- Covers three greased spur gears on a robot's wrist and carries the outer ends of two. Datum: the wrist's tilt axis on the cover's joint face; x along the forearm, heights outward.
- Wrist flange: R122 at x −232, R115 at x 0, with tangents. A gasket, 0.4 mm thick when clamped, lies between flange and cover; the heights below allow for it.
- Twelve M6 threads: (97.4, ±39.3), (39.3, ±97.4), (−78, ±107), (−154, ±109), (−274, ±103.8), (−335.8, ±42). Ø8 dowels: (−344, 0), (−40, −107).
- Pinion at x −260: roller bearing Ø62 × 14, from height 47.6. About 20 kN across at peak.
- Idler's axle at x −150: head Ø75.98, heights 46.9 to 61.1. About 33 kN, the opposite way.
- Wheel at x 0: Ø180. All gears end at height 46.6.
- Grease must be renewable from outside.
- 2,000 a year.

This cover is also a bearing plate, so it must be stiff where the shafts end and light elsewhere. Sand-cast A356 allows 5 mm walls with a thick pad cast inside. The joint face, both pockets and the dowel holes are machined in one set-up, which keeps the gears' centres true.

The pad is faced at height 47.6, 1 mm beyond the gears. Both pockets are 14 mm deep. The axle's head presses on its pocket with 33,000 / (76 × 13.5) = 32 MPa at peak. The two forces partly cancel, and the screws' friction and two dowels take the rest.

The dome is 66 mm high, which leaves 4.4 mm of roof over the axle's pocket. Screw bosses are 15 mm across at the joint and widen toward the roof for draft, and they clear the wheel by 4.8 mm. Screw heads are sunk to 25 mm above the joint, so M6 × 35 screws serve.

Two M16 × 1.5 ports let grease in and out. Two blind M6 threads are spare fixing points.

The part in CadQuery (millimetres):

```python
"""Wrist gear cover."""

from math import acos, cos, degrees, radians, sin, tan
import cadquery as cq

M6_PITCH, M6_CORE, M6_CLEAR, M6_SPOT = 1, 5, 6.6, 11  # ISO 4762 screws, ISO 273 holes
M16_SPOT = 26


def polar(radius, angle, centre=(0, 0)):
    return centre[0] + radius * cos(radians(angle)), centre[1] + radius * sin(radians(angle))


def both_sides(points):
    return [*points, *[(x, -y) for x, y in points]]


STOCK, LEAD_IN, DRAFT = 4, 0.6, 1.5
SLIP = 0.02
DOWEL_PLAY = 0.03
OIL_GASKET = 0.4  # fitted
BEARING_D, BEARING_WIDTH = 62, 14
GEAR_MODULE, GEAR_END = 4, 175
TILT_WHEEL, IDLER, TILT_PINION = 43, 32, 23  # teeth
OUTBOARD_Y, AXLE_HEAD = GEAR_END + 1, 76
IDLER_X = -GEAR_MODULE * (TILT_WHEEL + IDLER) / 2
GEARBOX_X = IDLER_X - GEAR_MODULE * (IDLER + TILT_PINION) / 2
CHEEK_Y = 128
OVAL_X = -232
LID_REAR, LID_FRONT, LID_HEIGHT, LID_EDGE = 122, 115, 66, 26
LID_WALL, LID_BOSS = 5, 15
GEAR_LID_BOLTS = both_sides([
    polar(LID_FRONT - 10, 22),
    polar(LID_FRONT - 10, 68),
    (-78, LID_FRONT - 8),
    (-154, LID_REAR - 13),
    polar(LID_REAR - 10, 112, (OVAL_X, 0)),
    polar(LID_REAR - 10, 158, (OVAL_X, 0)),
])
LID_DOWELS, LID_PORTS, LID_PAD_Z = [(-344, 0), (-40, -107)], [(-135, -74), (-250, 66)], OUTBOARD_Y - CHEEK_Y - OIL_GASKET
LID_ACCESSORY = [(-196, 0), (-118, -45)]
LID_PAD = (GEARBOX_X, BEARING_D / 2 + 11, IDLER_X, AXLE_HEAD / 2 + 11)  # inside the gear cover


def level(z, x=0):
    return cq.Workplane("XY", origin=(x, 0, z))


def oval(z, u0, r0, u1, r1):
    """Two circles on the u axis and their tangents."""
    angle = degrees(acos((r0 - r1) / (u1 - u0)))
    a, b, c, d = polar(r0, angle, (u0, 0)), polar(r0, -angle, (u0, 0)), polar(r1, -angle, (u1, 0)), polar(r1, angle, (u1, 0))
    return (
        level(z)
        .moveTo(*a)
        .threePointArc((u0 - r0, 0), b)
        .lineTo(*c)
        .threePointArc((u1 + r1, 0), d)
        .close()
    )


def bosses(points, d, end, start):
    """Cast bosses that are d across at their end and widen toward their start."""
    return level(end).pushPoints(points).circle(d / 2).extrude(start - end, taper=-2 * DRAFT)


def spin(profile, points, z):
    """Revolves corners (radius, height) about a vertical axis at each point."""
    tool = cq.Workplane("XZ").polyline(profile).close().revolve().val()
    return level(z).pushPoints(points).eachpoint(lambda loc: tool.moved(loc), useLocalCoordinates=True)


def lid_dome(wall=0):
    """The outside of a wrist cover, or with a wall the room in it."""
    return (
        oval(-STOCK, OVAL_X, LID_REAR - wall, 0, LID_FRONT - wall)
        .extrude(LID_HEIGHT + STOCK - wall, taper=DRAFT)
        .faces(">Z")
        .edges()
        .fillet(LID_EDGE - wall)
    )


# casting
dome = lid_dome()
cover = (
    dome.cut(lid_dome(LID_WALL))
    .union(bosses(GEAR_LID_BOLTS + LID_DOWELS, LID_BOSS, -STOCK, LID_HEIGHT - 2))
    .intersect(dome)
    .union(oval(LID_PAD_Z - 2, *LID_PAD).extrude(LID_HEIGHT - LID_PAD_Z, taper=-2 * DRAFT))
    .union(bosses(LID_PORTS + LID_ACCESSORY, 30, LID_PAD_Z + 2, LID_HEIGHT - 3))
)

# milled joint face and pad
cover = cover.cut(
    level(0, OVAL_X / 2).rect(2 * LID_REAR - OVAL_X + 20, 2 * LID_REAR + 20).extrude(-STOCK - 1)
).cut(
    level(LID_PAD_Z, (GEARBOX_X + IDLER_X) / 2).rect(220, 112).extrude(-STOCK - 1)
)

# bearing and axle seats, each with a lead-in
for x, d in ((GEARBOX_X, BEARING_D - SLIP), (IDLER_X, AXLE_HEAD)):
    r = d / 2
    cover = cover.cut(
        spin([(0, 0), (r + LEAD_IN, 0), (r, LEAD_IN), (r, BEARING_WIDTH), (0, BEARING_WIDTH)], [(x, 0)], LID_PAD_Z)
    )
cover = cover.cut(level(LID_PAD_Z, GEARBOX_X).circle(54 / 2).extrude(BEARING_WIDTH + 0.5))

# sunk screws and grease ports
top = level(LID_HEIGHT)
cover = (
    cover.copyWorkplane(top)
    .pushPoints(GEAR_LID_BOLTS)
    .cboreHole(M6_CLEAR, M6_SPOT, LID_HEIGHT - 25)
    .copyWorkplane(top)
    .pushPoints(LID_PORTS)
    .cboreHole(16, M16_SPOT, 3)  # DIN 908 M16x1.5
)

# dowel holes and blind accessory threads, with the drill's point
slope = 1 / tan(radians(59))
r = (8 + DOWEL_PLAY) / 2
cover = cover.cut(spin([(0, 0), (r, 0), (r, 15), (0, 15 + r * slope)], LID_DOWELS, 0))
r, length = M6_CORE / 2, 10
depth = length + 2 * M6_PITCH
cover = cover.cut(
    spin(
        [(0, 0), (6 / 2, 0), (6 / 2, -length), (r, -length), (r, -depth), (0, -depth - r * slope)],
        LID_ACCESSORY,
        LID_HEIGHT,
    )
)

result = cover
```
